Design the plate under a robotic mower's nose, which is also the lower half of its charging port. Heights z are from the ground, y from the drive axle, negative toward the nose.

- Tub: flat underside at z 100, from y −317 back to y −254; 3.5 mm screws at x ±50, y −286 and x ±24, y −268. The cutting unit's brackets sit on it at x ±37 to ±67, from y −266.5 back.
- Caster bearing: its 30.7 mm foot rests on the plate at x 0, y −286; its 16 mm neck passes through. The fork turns below, up to z 88 within 22 mm of that axis, and its 15 mm hub up to z 94.
- Port's upper half: meets yours at z 102, 80 wide to the sharp corners and 77.9 over their 12 mm rounds, its front at y −350, sides leaning in 23°. It has 3.5 mm screws at x ±45.5, y −333, in locating bores 6.4 wide and 1.6 deep. Its 45° guide faces end at x ±21.5, y −334; continue them downward.
- Dock tongue: 41 wide, reaches below z 98, pushes with up to 145 N and must stop near y −320.

Stay above z 85. Expect rain and wet grass. 40,000 a year.

Everything here can face up or down, so a two-plate mould without slides does it. PP-GF30 is stiff and takes up hardly any water.

The plate is a 3.5 mm skin with its top at z 100 and a rim just over 2 mm thick hanging below for stiffness. Ahead of the tub it rises to z 101.7. That is 0.3 short of the seam, so the upper half sits on two bosses at z 102 and not on a long edge. Tapered spigots, 6 mm across at the foot and 1.5 high, locate it.

The guide faces run down to a 2.4 mm floor. The wall that stops the tongue stands at y −320.4, backed edge-on by the skin, which passes the push to the four tub screws at about 36 N each.

Solid cheeks would sink, so they are cored from above to 2.4 mm walls, which draft thins to 2 mm at the top of the guide faces. The pockets would hold rain, so each has a 3 mm drain. A 17 mm hole clears the caster's neck.

The model, in CadQuery:

```python
"""Front plate. Carries the lower half of the charging port, whose rear wall stops the dock's tongue."""

import math
import cadquery as cq

WALL = 3.5
DRAFT = 1
PILOT = {2.9: 2.3, 3.5: 2.8, 4.2: 3.4}  # cored holes for thread-forming screws
CLEAR = {2.9: 3.3, 3.5: 4, 4.2: 4.8}
FLOOR_Z = 100
PLATE_SCREWS = [(50, -286), (24, -268)]
CASTER_Y = -286
BRACKET_SPIGOT = (6.4, 1.5)
NOSE_Z, NOSE_LEAN, NOSE_WALL = (89, 102, 123.5), 23, 2.4  # underside, seam and top; how its sides lean in from the seam
NOSE_R, NOSE_EDGE_R = 12, 3.6  # its rounds: at the seam, and along top and bottom
NOSE_HALF, THROAT = 40, (21.5, -334)  # half width; where the cheeks, at 45 degrees, end: they bring the dock's tongue, 41 wide, to within 1 of the middle
NOSE_LAND, NOSE_GAP, NOSE_REAR_Y = 1.5, 0.3, -318  # the flat on the cheeks' edge, the seam's width, and the back of the wall that stops the tongue
HOLDER_SCREW = (45.5, -333)
HOLDER_LUG_R = 5
ACROSS = "YZ"  # sketches of y and z, drawn out along x
AHEAD = "XZ"  # sketches of x and z, drawn out toward the nose


def slope(degrees):
    return math.tan(math.radians(degrees))


def whole(half):
    """A symmetric outline from its left half."""
    return [*half, *((-x, y) for x, y in reversed(half))]


def rect(x0, x1, y0, y1):
    return [(x0, y0), (x1, y0), (x1, y1), (x0, y1)]


def contour(corners, r=0, z=0, grow=0):
    """A polygon with corners of radius r at height z, grown outward all round."""
    spots = [cq.Vector(*c) for c in corners]
    if sum(a.cross(b).z for a, b in zip(spots, spots[1:] + spots[:1])) < 0:
        spots.reverse()
    turns = []
    for a, p, b in zip(spots[-1:] + spots, spots, spots[1:] + spots[:1]):
        into, out = (p - a).normalized(), (b - p).normalized()
        angle = math.atan2(into.cross(out).z, into.dot(out))
        mitre = cq.Vector(into.y + out.y, -into.x - out.x, 0).normalized()
        p = p + mitre * (grow / math.cos(angle / 2)) + cq.Vector(0, 0, z)
        radius = math.copysign(max(r + math.copysign(1, angle) * grow, 0.3), angle) if r else 0
        run = radius * math.tan(angle / 2)
        turns.append((p - into * run, p - mitre * (radius * (1 / math.cos(angle / 2) - 1)), p + out * run))
    edges = []
    for turn, following in zip(turns, turns[1:] + turns[:1]):
        if r:
            edges.append(cq.Edge.makeThreePointArc(*turn))
        edges.append(cq.Edge.makeLine(turn[2], following[0]))
    return cq.Wire.assembleEdges(edges)


def pad(corners, z0, z1, r=0, grow=0, draft=DRAFT):
    """A drafted extrusion from z0 to z1, which narrows toward z1."""
    ends = [contour(corners, r, z0, grow), contour(corners, r, z1, grow - abs(z1 - z0) * slope(draft))]
    return cq.Workplane(obj=cq.Solid.makeLoft(ends, True))


def peg(x, y, z0, z1, d, draft=DRAFT):
    """A round boss or core pin, d across at z0, which narrows toward z1."""
    length = abs(z1 - z0)
    cone = cq.Solid.makeCone(d / 2, d / 2 - length * slope(draft), length, cq.Vector(x, y, z0), cq.Vector(0, 0, z1 - z0))
    return cq.Workplane(obj=cone)


def pilot(x, y, z0, z1, size):
    return peg(x, y, z0, z1, PILOT[size] + 0.1, 0.5)


def slab(corners, z0, z1, on="XY"):
    return cq.Workplane(on).workplane(offset=z0).polyline(corners).close().extrude(z1 - z0)


def paired(tool):
    return tool.mirror("YZ", union=True)


def nose_outline(inset=0):
    """The charging port's six-sided section, in x and z."""
    low, seam, top = NOSE_Z
    half = NOSE_HALF - inset / math.cos(math.radians(NOSE_LEAN))
    return whole([(half - abs(z - seam) * slope(NOSE_LEAN), z) for z in (low + inset, seam, top - inset)])


def nose_prism(inset, y0, y1):
    """That section with its corners rounded, from y0 back to y1."""
    return (
        slab(nose_outline(inset), -y0, -y1, AHEAD)
        .edges("<X or >X")
        .fillet(NOSE_R - inset)
        .edges("|Y and (<Z or >Z)")
        .fillet(NOSE_EDGE_R - inset)
    )


def nose_block(rear):
    """Seen from the side its front is pointed as its section is, so that the cheeks' edges keep an even land."""
    x, y = THROAT
    front = nose_prism(0, -60, 60).rotate((0, 0, 0), (0, 0, 1), 90).translate((0, y + x + NOSE_LAND, 0))
    return nose_prism(0, -360, rear).cut(slab(rect(-50, 50, -370, y), 80, 130).cut(front))


def funnel(behind=0):
    """The cheeks' faces in plan, or a line so far behind them: from the front to the throat's edge."""
    x, y = THROAT
    shift = behind * math.sqrt(0.5)
    return [(x + shift + 30, y + shift - 30), (x + shift, y + shift)]


(bottom, seam, _), wall, (x, y) = NOSE_Z, NOSE_WALL, HOLDER_SCREW
outline = whole([(x + HOLDER_LUG_R, y - HOLDER_LUG_R), (x + HOLDER_LUG_R, -310), (60, -296), (60, -276), (33, -272), (30, -261)])
low, top, rear = FLOOR_Z - WALL, seam - NOSE_GAP, NOSE_REAR_Y - wall
step = [(-370, top), (NOSE_REAR_Y - 1, top), (NOSE_REAR_Y, FLOOR_Z), (-250, FLOOR_Z)]  # the plate's top rises to the seam ahead of the tub

hollow = pad(outline, low - 5, top, 4, -2.3).intersect(
    slab([*((a - 2, z - WALL) for a, z in step), (-250, 80), (-370, 80)], -70, 70, ACROSS)
)
nose = nose_block(NOSE_REAR_Y + 2).intersect(pad(rect(-50, 50, -370, NOSE_REAR_Y + 0.3), top + 1, bottom - 1))
plate = (
    pad(outline, top + 1, low - 4, 4)
    .cut(hollow)
    .union(nose)
    .cut(slab([*step, (-250, 130), (-370, 130)], -70, 70, ACROSS))
)

post = (
    peg(x, y, top - 1, seam, 8)
    .union(peg(x, y, top - 1, low - 5, 7.6))
    .union(peg(x, y, seam - 1, seam + BRACKET_SPIGOT[1], BRACKET_SPIGOT[0] - 0.2, 5))
)
plate = plate.union(paired(post))
plate = plate.cut(pad(whole([*funnel(), (THROAT[0], rear)]), bottom + wall, seam + 1, draft=-1))

# The cheeks are cored from above, and drained
a, b = funnel(wall)[1]
pocket = pad(
    [(a + 20, b - 20), (a + 0.7, b - 0.7), (a + 0.7, rear), (a + 20, rear)], bottom + wall, seam + 1, draft=-1
).intersect(nose_prism(wall, -360, NOSE_REAR_Y))
plate = plate.cut(paired(pocket)).cut(paired(peg(a + 4.5, rear - 4, bottom - 1, bottom + 4, 3, -1)))

plate = plate.cut(paired(pilot(x, y, seam + 2, low - 6, 3.5)))
for x, y in PLATE_SCREWS:
    plate = plate.cut(paired(peg(x, y, FLOOR_Z + 1, low - 5, CLEAR[3.5], -1)))
plate = plate.cut(peg(0, CASTER_Y, FLOOR_Z + 1, low - 1, 17))

result = plate
```
